- Floor plate of a hand-pushed cart that brings forty tape feeders to a machine.
- Datum: middle of the front edge; x runs back from it.
- Loaded cart: up to 150 kg with full reels, on four swivel castors with 60 mm plates and M6 holes 46 mm apart both ways. On a bad floor two diagonal ones carry nearly everything.
- Two upright side plates, 6 mm thick, are welded on at y = ±259, from x = 100 back to 330.
- A reel box stands on top from x = 345 to 725. M6 screws at x = 365 and 530, y = ±212.5.
- A loose waste bin is kept in place by two M6 screw heads at x = 114, y = ±150.
- On its way in and out, the cart's front castors pass a machine foot, whose disc comes within 252 mm of the cart's centre line. The castor forks are 38 mm wide, and a wheel turned crosswise reaches 52 mm out from its swivel.
- 800 a year.

Castors, box and side plates all join here, so I want one plate that takes welds and threads. It is 8 mm S235, 725 x 540 mm, laser-cut with 15 mm corners. All 22 holes are tapped M6 right through, so nobody has to hold nuts under a cart.

The castors should stand wide for stability, but must pass the machine's foot. The rear pair never passes it and stands at y = ±222. There the front pair's forks, rolling straight, would reach 241 mm and clear the disc by 11 mm. Lengthwise they stand at x = 60 and 675, close to the ends.

But when the cart is drawn out again, its front castors swing round beside the foot, and at ±222 a wheel turned crosswise would reach 274 mm, 22 mm past the disc's edge. So the front pair stands further in, at y = ±190, where even a crosswise wheel reaches only 242 mm and clears the disc by 10 mm.

With two diagonal wheels carrying 150 kg, the front one is nearer the middle and takes more: 150 x 222 / (222 + 190) = 81 kg, which is over its 70 kg rating. The rear one takes the other 69 kg, about 680 N, and stands 345 mm behind the side plates. Over half the plate's width that gives 680 x 345 / 2,880 = 81 MPa. The bare plate would sag about 4 mm there, but the reel box screwed on top stiffens it, so I add no ribs. The castors are chosen by the usual rule that three share the load, 150 / 3 = 50 kg each, so 70 kg ones will do for a moment at 81 kg on a bad floor.

The part in FreeCAD (millimetres):

```python
"""Cart base. z counts from the floor, 84 below the plate's underside."""

import FreeCAD as App
import Part
from FreeCAD import Vector

CART_L = 725
CART_HALF = 270
CART_Z = (84, 92)
CASTORS = [(60, -190), (60, 190), (675, -222), (675, 222)]  # the front pair swings round clear of the machine's foot
CASTOR_PITCH = 46
REEL_BOX_SCREWS = [(x, y) for x in (365, 530) for y in (-212.5, 212.5)]
BIN_STOPS = [(114, -150), (114, 150)]


def both(half):
    return (-half, half)


def around(centres, pattern):
    return [(a + u, b + v) for a, b in centres for u, v in pattern]


def grid(du, dv):
    return [(u, v) for u in both(du / 2) for v in both(dv / 2)]


def holes(points, d, depth):
    return [Part.makeCylinder(d / 2, depth, Vector(x, y, CART_Z[0])) for x, y in points]


thickness = CART_Z[1] - CART_Z[0]
part = Part.makeBox(CART_L, 2 * CART_HALF, thickness, Vector(0, -CART_HALF, CART_Z[0]))
part = part.makeFillet(15, [e for e in part.Edges if e.BoundBox.ZLength > thickness / 2])
part = part.cut(holes(around(CASTORS, grid(CASTOR_PITCH, CASTOR_PITCH)) + REEL_BOX_SCREWS + BIN_STOPS, 6, 8))

result = part
Part.show(result)
```
